- Oil runs back from an air-cooled diesel's rocker box through the pushrod tunnel. This seal keeps it in where the tunnel crosses the joint between crankcase and head.
- Both faces are machined flat. A copper ring round the cylinder carries the head's clamping force and holds the faces 1 mm apart.
- Positions are from the cylinder's axis, "out" meaning toward the pushrods.
- Tunnel mouth: 59 wide, from 55.5 to 88.5 out; its inner side is an arc of radius 55.5 about the axis.
- The liner's seat is 102 across.
- Two 6 mm dowels stand 62 out and 46 to either side. Two 10 mm studs stand 41 out and 41 to either side.
- The deck ends 94 out and 54 to either side.
- Oil at about 100 °C, with hotter metal beside the cylinder; almost no pressure.
- Quantity: 3,000 a year.

The copper ring must keep the whole clamping force, so this seal has to yield easily and still fill a 1 mm gap. Rubber does that in narrow strips, which can bulge at their edges. FKM is chosen because the seal lies next to the liner of an air-cooled cylinder, in oil, where NBR would harden. It is a flat shape, so it is cut from sheet on a steel-rule die.

- **Thickness:** 1.2 mm, squeezed to 1, which is 17 %.
- **Inner edge:** an arc 103 across clears the liner's seat by 0.5. That leaves a strip 4 mm wide between cylinder and tunnel, the narrowest place.
- **Outer edge:** it follows the tunnel 4.5 mm away, at the sides too, and runs 93 out, 1 mm inside the deck's edge.
- **Opening:** it follows the tunnel's mouth, so no rubber hangs into the path of oil or pushrods.
- **Ears:** one at each side is a ring 14 mm across, which fits round a dowel with 4 mm of rubber and is joined on by an arm 5 mm wide. They hold the seal in place while the head is lowered, and pass clear of the studs.
- **Why the ears are slim:** an ear that fills the space between dowel and tunnel has about 600 mm² of rubber but only some 100 mm of free edge, a shape factor of 5. At 70 Shore A, 17 % squeeze then takes about 30 MPa, or 18 kN an ear. Two of them rob the copper ring of 36 kN, a fifth of the 180 kN or so that the head's four M10 studs of class 10.9 can give. With rings and arms instead, the whole seal takes about 7 kN, or 4 %.

The model, in CadQuery:

```python
"""Tunnel seal."""

from math import acos, atan2, cos, degrees, dist, radians, sin
import cadquery as cq

STROKE = 72
ROD_CENTRES = 118
CROWN = 43
THROW = STROKE / 2
CYL_X = -122
DECK = THROW + ROD_CENTRES + CROWN
LINER_D = 93


def polar(r, angle, about=(0, 0)):
    return about[0] + r * cos(radians(angle)), about[1] + r * sin(radians(angle))


def deck():
    """A workplane on the deck, centred on the cylinder."""
    return cq.Workplane("XY", origin=(CYL_X, 0, DECK))


def belt(circles, inset=0):
    """The outline that runs anticlockwise round circles (u, v, r); a negative r is a hollow corner."""
    cs = [((u, v), r - inset) for u, v, r in circles]
    normals = [
        degrees(atan2(b[1] - a[1], b[0] - a[0]) - acos((ra - rb) / dist(a, b)))
        for (a, ra), (b, rb) in zip(cs, cs[1:] + cs[:1])
    ]
    outline = deck()
    for k, (centre, r) in enumerate(cs):
        turn = (normals[k] - normals[k - 1]) % 360 - (360 if r < 0 else 0)
        start, middle, end = [polar(r, normals[k - 1] + turn * f, centre) for f in (0, 0.5, 1)]
        outline = outline.lineTo(*start) if k else outline.moveTo(*start)
        outline = outline.threePointArc(middle, end)
    return outline.close()


DECK_DOWELS = [(dx, 62) for dx in (-46, 46)]
LINER_LIP = (LINER_D + 9, 5)
TUNNEL = [(25, 55, 3), (24, 83, 4), (-24, 83, 4), (-25, 55, 3), (0, 0, -57)]  # for the pushrods
TUNNEL_SEAL_T = 1.2  # squeezed to the head gasket's 1

EAR_D, ARM_W = 14, 5  # narrow, so that the rubber yields easily

dowel_x, dowel_y = DECK_DOWELS[1]
seal = (
    belt(TUNNEL[:4], -6)  # 4.5 outside the tunnel's mouth
    .extrude(TUNNEL_SEAL_T)
    .union(deck().pushPoints(DECK_DOWELS).circle(EAR_D / 2).extrude(TUNNEL_SEAL_T))
    .union(deck().center(0, dowel_y).rect(2 * dowel_x, ARM_W).extrude(TUNNEL_SEAL_T))  # both arms; the opening parts them
    .cut(deck().circle((LINER_LIP[0] + 1) / 2).extrude(TUNNEL_SEAL_T))
    .cut(belt(TUNNEL, -1.5).extrude(TUNNEL_SEAL_T))
    .cut(deck().pushPoints(DECK_DOWELS).circle(6 / 2).extrude(TUNNEL_SEAL_T))
)

result = seal
```
